- Front end of a servo motor: it carries the motor on the machine and holds the shaft's fixed bearing. Distances run rearward from the mounting face.
- Machine: 130 mm square frame, pilot 110 h7 and 5 high, four 9 mm holes on a 145 circle at 45°.
- Housing: its end lies at 14, its bore is 122, with M5 threads at (35, 58.3) and at each quarter turn. O-ring cord 1.5.
- Bearing 25 × 52 × 15 from 6 to 21, held both ways. Shaft seal 25 × 40 × 7 from −4 to 3.
- The winding, with its insulation, begins at 28, more than 37 from the axis.
- Bearing load 1,150 N across and 300 N rearward; torque 30 N m; the motor weighs about 13 kg.
- Coolant and dust, IP65.
- 10,000 a year.

The part needs thick corners, a thin middle and a few accurate seats. At 10,000 a year that suits a die casting in A380, machined only where something fits.

A solid disc would cast badly, so both sides are hollowed to a 4.5 mm web. Four ribs in front and eight behind carry the bearing's load out to the bolts. The thick corners are cored from the joint face.

The bearing seat opens rearward, like the 121.96 spigot, so both can be turned in one chucking and the rotor runs true to the housing. A shoulder of 46.4 stops the bearing forward and a circlip groove of 55 stops it rearward. The O-ring groove is 1.15 deep, which squeezes the cord by 22%.

The M5 heads sit on seats 5.5 deep. A head is 5 high, so it stays 0.5 under the mounting face.

The model, in build123d:

```python
"""Front flange."""

import math
from build123d import *

FRAME = 130
FLANGE_T, FLANGE_R = 14, 10
PILOT_D, PILOT_H = 110, 5  # flange face of the 130 servo frame: pilot 110 h7, four holes of 9 on 145
BOLT_CIRCLE, BOLT_HOLE, BOLT_SINK = 145, 9, 11.5
RECESS_D, RECESS_FLOOR = 100, -2
HUB_D, FACE_RIB_W, FACE_BLEND = 62, 4.5, 1.5  # hub and ribs are flush with the pilot's rim
TIE_AT = (35, 58.3)  # the M5 screws into the housing, repeated at each quarter turn
TIE_HOLE = 5.5
TIE_BORE = 10
TIE_SEAT = 5.5
STOCK = 0.5  # on the machined faces of the casting
DRAFT_OUT, DRAFT_IN = 1.5, 3
EDGE_BREAK = 0.4  # at the mouths of the screws' seats, and what facing leaves of a chamfer cast round the back of the flange
WEB_T, ROOM_D, RIB_T = 4.5, 116, 2.5  # the web, and the hollow behind it with its ribs
POCKET = ((58.5, 22), (61.5, 22), (61.5, 38), (49.5, 38), (54, 31.5))  # cored out of the joint face, at each quarter turn
CORED_W, CORED_R, CORED_ROUND_BOLT = 2.8, 63, 9.7  # cored slots, about the axis and about each bolt, clear of its washer
FLANGE_SLOTS = ((16, 52), (66, 74))
SPIGOT_D, SPIGOT_L = 121.96, 5
GLAND_DEEP = 1.15
GLAND_W = 2.1
GLAND_AT = 1.4
LEAD_IN = 0.5
SEAL_D, SEAL_W, SEAL_AT = 40, 7, -4
FRONT_BEARING, FRONT_BEARING_AT = (25, 52, 15), 6  # 6205
BORE_CLIP_D = 55
BORE_CLIP_SLOT = 2.15
FRONT_BOSS_END = 27.5
BEARING_SHOULDER = 46.4
UP = (Align.CENTER, Align.CENTER, Align.MIN)


def tan(degrees):
    return math.tan(math.radians(degrees))


def turned(point, degrees):
    """A point of the XY plane, turned about the origin."""
    c, s = math.cos(math.radians(degrees)), math.sin(math.radians(degrees))
    return (point[0] * c - point[1] * s, point[0] * s + point[1] * c)


def pattern(point, count):
    return [turned(point, 360 * k / count) for k in range(count)]


def outline(points, plane=Plane.XY, radius=0):
    """A sketch of one closed polygon."""
    with BuildSketch(plane) as sketch:
        with BuildLine():
            Polyline(*points, close=True)
        make_face()
        if radius:
            fillet(sketch.vertices(), radius)
    return sketch.sketch


def half_section(points, radius=0):
    """A sketch through (r, z), to revolve about Z."""
    return outline(points, Plane.XZ, radius)


TIES = pattern(TIE_AT, 4)
BOLTS = pattern(turned((BOLT_CIRCLE / 2, 0), 45), 4)


def spigot_cut(face, way, diameter, reach):
    """What the lathe takes off round a spigot: the joint face at z = face, the seat and its O-ring groove."""
    r = diameter / 2
    steps = [(reach, 0), (r, 0), (r, GLAND_AT), (r - GLAND_DEEP, GLAND_AT), (r - GLAND_DEEP, GLAND_AT + GLAND_W), (r, GLAND_AT + GLAND_W),
             (r, SPIGOT_L - LEAD_IN), (r - LEAD_IN, SPIGOT_L), (r - LEAD_IN, SPIGOT_L + 1), (reach, SPIGOT_L + 1)]
    return half_section([(x, face + way * z) for x, z in steps])


def joint_pockets(slots, face, deep, round_bolts=False):
    """What the die's core takes out of the thick corners, from the joint face at z = face."""
    arcs = [((0, 0), CORED_R, *angles) for angles in slots] + [(BOLTS[0], CORED_ROUND_BOLT, -60, 140)] * round_bolts
    with BuildPart() as pockets:
        with BuildSketch(Plane.XY.offset(face)):
            with PolarLocations(0, 4):
                add(outline(POCKET, radius=1.2))
        extrude(amount=deep, taper=DRAFT_IN)
        for centre, r, start, end in arcs:
            with BuildSketch(Plane.XY.offset(face)):
                with BuildLine(mode=Mode.PRIVATE) as line:
                    CenterArc(centre, r, start, end - start)
                with PolarLocations(0, 4):
                    SlotArc(line.wire(), CORED_W)
            extrude(amount=deep + 0.5 * math.copysign(1, -deep), taper=DRAFT_IN)
    return pockets.part


def ribbed_hollow(diameters, mouth, rib_top, floor, draft, blend, ribs, rib_w, first):
    """A ring-shaped hollow of a casting, with blended ribs on its floor. Mouth, rib_top and floor are z; the diameters hold at rib_top."""
    inner, outer, ledge = diameters[0] / 2, diameters[1] / 2, 0.3
    flare = abs(mouth - rib_top) * tan(draft)
    with BuildPart() as hollow:
        with BuildSketch(Plane.XY.offset(rib_top)):
            Circle(outer - ledge)
            Circle(inner + ledge, mode=Mode.SUBTRACT)
            with PolarLocations(0, ribs, start_angle=first):
                Rectangle(2 * outer, rib_w, align=(Align.MIN, Align.CENTER), mode=Mode.SUBTRACT)
            fillet(vertices(), 1.3 * blend + abs(floor - rib_top) * tan(draft))
        extrude(amount=floor - rib_top, taper=draft)
        fillet(hollow.edges().filter_by_position(Axis.Z, floor - 0.01, floor + 0.01), blend)
        revolve(half_section([(inner - flare, mouth), (inner, rib_top), (outer, rib_top), (outer + flare, mouth)]), Axis.Z)
    return hollow.part


def front_flange_casting():
    back, floor, seat = FLANGE_T + STOCK, RECESS_FLOOR + WEB_T, FRONT_BEARING_AT + STOCK
    waist, shoulder = FRONT_BEARING_AT - 1.5, BEARING_SHOULDER / 2
    rim, lip, bore = SPIGOT_D / 2 + STOCK, FLANGE_T + SPIGOT_L, FRONT_BEARING[1] / 2 - STOCK
    with BuildPart() as casting:
        with BuildSketch(Plane.XY.offset(back)):
            RectangleRounded(FRAME, FRAME, FLANGE_R)
        extrude(amount=-back - STOCK, taper=DRAFT_OUT)
        fillet(casting.edges().group_by(Axis.Z)[0], FACE_BLEND)
        chamfer(casting.edges().group_by(Axis.Z)[-1], STOCK + EDGE_BREAK)
        revolve(half_section([(0, -PILOT_H), (PILOT_D / 2 + 0.3, -PILOT_H), (PILOT_D / 2 + STOCK, 0), (0, 0)]), Axis.Z)
        revolve(half_section([(0, FLANGE_T), (rim, FLANGE_T), (rim - 0.2, lip), (0, lip)]), Axis.Z)
        revolve(half_section([(0, FLANGE_T), (HUB_D / 2, FLANGE_T), (HUB_D / 2, FRONT_BOSS_END), (0, FRONT_BOSS_END)]), Axis.Z)
        # the recess round the hub, and its four ribs
        add(ribbed_hollow((HUB_D - 0.6, RECESS_D), -PILOT_H - 1, -PILOT_H, RECESS_FLOOR, 8, 0.8, 4, FACE_RIB_W, 45), mode=Mode.SUBTRACT)
        # the hollow ahead of the coil ends, and eight ribs from boss to wall
        add(ribbed_hollow((HUB_D - 1, ROOM_D - 0.5), FRONT_BOSS_END + 1, FLANGE_T - 1, floor, DRAFT_IN, 1.5, 8, RIB_T, 22.5), mode=Mode.SUBTRACT)
        # cored seats of seal and bearing
        revolve(half_section([(0, -PILOT_H), (SEAL_D / 2 - 0.3, -PILOT_H), (SEAL_D / 2 - 0.7, SEAL_AT + SEAL_W - STOCK),
                              (SEAL_D / 2 - 2.4, SEAL_AT + SEAL_W - STOCK), (SEAL_D / 2 - 2.5, waist), (shoulder - 2.1, waist), (shoulder - 1.9, waist - 2.5), (shoulder - 0.2, waist - 2.5), (shoulder, seat),
                              (bore - 0.4, seat), (bore + 0.3, FRONT_BOSS_END), (0, FRONT_BOSS_END)]), Axis.Z, mode=Mode.SUBTRACT)
        with Locations(*[(x, y, -STOCK) for x, y in BOLTS]):
            Cone(BOLT_HOLE / 2 - 0.2, BOLT_HOLE / 2 - 0.8, back + STOCK, align=UP, mode=Mode.SUBTRACT)
        with Locations(*[(x, y, -STOCK) for x, y in TIES]):
            Cone(TIE_BORE / 2 - 0.3, TIE_BORE / 2 - 0.7, TIE_SEAT, align=UP, mode=Mode.SUBTRACT)
            Cone(TIE_HOLE / 2 - 0.1, TIE_HOLE / 2 - 0.8, back + STOCK, align=UP, mode=Mode.SUBTRACT)
        add(joint_pockets(FLANGE_SLOTS, back, WEB_T - back, True), mode=Mode.SUBTRACT)
    return casting.part


pilot, seal, bore = PILOT_D / 2, SEAL_D / 2, FRONT_BEARING[1] / 2
clip = FRONT_BEARING_AT + FRONT_BEARING[2]
with BuildPart() as flange:
    add(front_flange_casting())
    revolve(half_section([(FRAME, 0), (pilot, 0), (pilot, LEAD_IN - PILOT_H), (pilot - 1, -PILOT_H - LEAD_IN), (FRAME, -PILOT_H - LEAD_IN)]), Axis.Z, mode=Mode.SUBTRACT)
    revolve(spigot_cut(FLANGE_T, 1, SPIGOT_D, FRAME), Axis.Z, mode=Mode.SUBTRACT)
    revolve(half_section([(0, -PILOT_H), (seal + LEAD_IN, -PILOT_H), (seal, LEAD_IN - PILOT_H), (seal, SEAL_AT + SEAL_W), (0, SEAL_AT + SEAL_W)]), Axis.Z, mode=Mode.SUBTRACT)
    revolve(half_section([(0, FRONT_BEARING_AT), (bore, FRONT_BEARING_AT), (bore, clip), (BORE_CLIP_D / 2, clip), (BORE_CLIP_D / 2, clip + BORE_CLIP_SLOT), (bore, clip + BORE_CLIP_SLOT),
                          (bore, FRONT_BOSS_END - LEAD_IN), (bore + LEAD_IN, FRONT_BOSS_END), (0, FRONT_BOSS_END)]), Axis.Z, mode=Mode.SUBTRACT)
    with Locations(Plane.XY.rotated((180, 0, 0))):
        with Locations(*[(x, -y) for x, y in BOLTS]):
            CounterSinkHole(BOLT_HOLE / 2, BOLT_SINK / 2, FLANGE_T, 90)
        with Locations(*[(x, -y) for x, y in TIES]):
            CounterBoreHole(TIE_HOLE / 2, TIE_BORE / 2, TIE_SEAT, FLANGE_T)
            CounterSinkHole(TIE_HOLE / 2, TIE_BORE / 2 + EDGE_BREAK, TIE_SEAT, 90)

result = flange.part
```
